A garden cart's frame needs a bridge down to its rear axle. The frame's rear cross member is 20 mm wide with its underside 275 mm above the ground; it takes M8 bolts 120 mm either side of the middle, and its lower wall is opened to 12.5 mm there. Directly below lies the axle tube, 25 mm wide and 475 mm long, its top 139.5 mm up. Struts occupy that tube out to 203 mm from the middle, and the tyres begin at 263 mm. Each wheel pushes up with 1,030 N. When the tub is tipped, two 2 mm steel flanges, 202.5 mm off the middle, must come to rest against the bridge 10 mm behind the bolts' plane, between 225 and 270 mm up. It works outdoors in mud, and 60,000 are needed a year.

The bridge has to carry the frame, reach the axle outside the struts and stop the tub. One S355 square tube, 20 × 20 × 2 mm, does all three when it is bent to a U. Its legs stand 225 mm off the middle, between struts and tyres, and are welded to the axle tube.

Both bends have a 60 mm centreline radius, so one former makes them, and the bolt holes stay in the straight top. The tube's flat rear face lies 10 mm behind the bolts, where the flanges land.

At each bolt the upper wall has a 12.5 mm hole and the lower one 9 mm. A crush tube drops through the larger hole and stands on the lower wall, so the bolt cannot flatten the section.

If the bolts alone held the top, 1,030 N a side and 105 mm from bolt to leg would make 108 Nm: 150 MPa in the whole tube, but about 310 at the holes. The top also bears on the cross member outside the bolts, which shortens that lever. S355 yields at 355, so the first arches are proof-loaded.

The model, in CadQuery:

```python
"""Rear arch. The origin is the middle of the top's centreline, 265 mm above the ground; z points up."""

import cadquery as cq

RAIL = 20
TUBE_R = 3
HINGE_Z = 285
FRAME_WALL = 2
ARCH_BOLT_Y = 120
CRUSH_M8 = 12
CRUSH_ROOM = 0.5
M8_HOLE = 9
RAIL_UNDER = HINGE_Z - RAIL / 2
AXLE = 25
AXLE_Z = 127
REAR_LEG_Y = 225
REAR_BEND_R = 60


def arch(size, wall, leg_y, drop, radius):
    path = (
        cq.Workplane("YZ")
        .moveTo(-leg_y, -drop)
        .lineTo(-leg_y, -radius)
        .tangentArcPoint((-leg_y + radius, 0), relative=False)
        .lineTo(leg_y - radius, 0)
        .tangentArcPoint((leg_y, -radius), relative=False)
        .lineTo(leg_y, -drop)
        .wire()
    )

    def bar(w, r):
        section = cq.Sketch().rect(w, w).vertices().fillet(r)
        return cq.Workplane("XY", origin=(0, -leg_y, -drop)).placeSketch(section).sweep(path)

    return bar(size, TUBE_R).cut(bar(size - 2 * wall, TUBE_R - wall))


REAR_ARCH_Z = RAIL_UNDER - RAIL / 2
REAR_DROP = REAR_ARCH_Z - AXLE_Z - AXLE / 2

bolts = cq.Workplane("XY").rarray(1, 2 * ARCH_BOLT_Y, 1, 2)

result = (
    arch(RAIL, FRAME_WALL, REAR_LEG_Y, REAR_DROP, REAR_BEND_R)
    .cut(bolts.circle(M8_HOLE / 2).extrude(RAIL, both=True))
    .cut(
        cq.Workplane("XY")
        .rarray(1, 2 * ARCH_BOLT_Y, 1, 2)
        .circle((CRUSH_M8 + CRUSH_ROOM) / 2)
        .extrude(RAIL)
    )
)
```
